- Carries the far end of a drone's tilting camera cradle, opposite the tilt motor. It must also weigh about 100 g, to balance that motor about the middle of the gimbal.
- Datum: the face that meets the cradle plate, z outward.
- Cradle plate: clamped by an M4 thumb screw and guided by a 4 mm dowel, opposite each other on a 44 mm circle.
- Ball bearing: 10 x 19 x 5 mm, z 6.5 to 11.5; inner ring 12.9 mm outside.
- Fixed arm: a recess 54 mm wide, from z 1 to 6.5, takes the hub.
- Travel stop: a 4 mm dowel on the same circle, 155° round from the thumb screw, anticlockwise seen from the arm, runs in a groove of the arm. It may be hit with 27 N.
- Load 35 N across the axis. Rain. 100 a year.

The recess is only 54 mm wide and 5.5 mm deep, and the hub should weigh 100 g. Aluminium would give about 35 g there, so the hub is stainless steel, which also stands the rain. I choose 303 because it turns and taps easily.

A disc 52 mm across and 6 mm thick comes to about 104 g with its stub. It keeps 1 mm of room round its edge and 0.5 mm from the recess's floor. A 12.6 mm shoulder bridges that half millimetre and touches only the bearing's inner ring. The stub is 9.96 mm, a sliding fit for the bearing, which is then glued on, so no press force goes through the balls.

One M4 thread and two reamed 3.98 mm holes go through the disc on the 44 mm circle. The dowels press into the reamed holes, one toward the cradle and one toward the arm.

The model, in OpenSCAD:

```openscad
// Idler hub. Of steel, as the counterweight of the tilt motor.

$fn = 192;

PIN_SEAT = 3.98;
DRUM_CIRCLE = 44;
IDLER_OUT = [[25.6, 0], [26, 0.4], [26, 5.6], [25.6, 6], [6.3, 6], [6.3, 6.5], [4.98, 6.5], [4.98, 11.2], [4.7, 11.5]];
TILT_STOP_ANGLE = 155;
eps = 0.01;

function ring(diameter, count, start = 0) =
    [for (k = [0 : count - 1]) let (a = start + k * 360 / count) diameter / 2 * [cos(a), sin(a)]];

module bore(at, d, depth) {
    translate([at[0], at[1], -eps])
        cylinder(d = d, h = depth + eps);
}

// Revolves a section; the contour is [r, z] with z rising.
module turned(outside) {
    rotate_extrude()
        polygon(concat(outside, [[0, outside[len(outside) - 1][1]], [0, outside[0][1]]]));
}

TILT_STOP_AT = ring(DRUM_CIRCLE, 1, TILT_STOP_ANGLE)[0];

difference() {
    turned(IDLER_OUT);

    // M4, the guide pin and the stop pin
    pins = ring(DRUM_CIRCLE, 2);
    bore(pins[0], 4, 7);
    bore(pins[1], PIN_SEAT, 7);
    bore(TILT_STOP_AT, PIN_SEAT, 7);
}
```
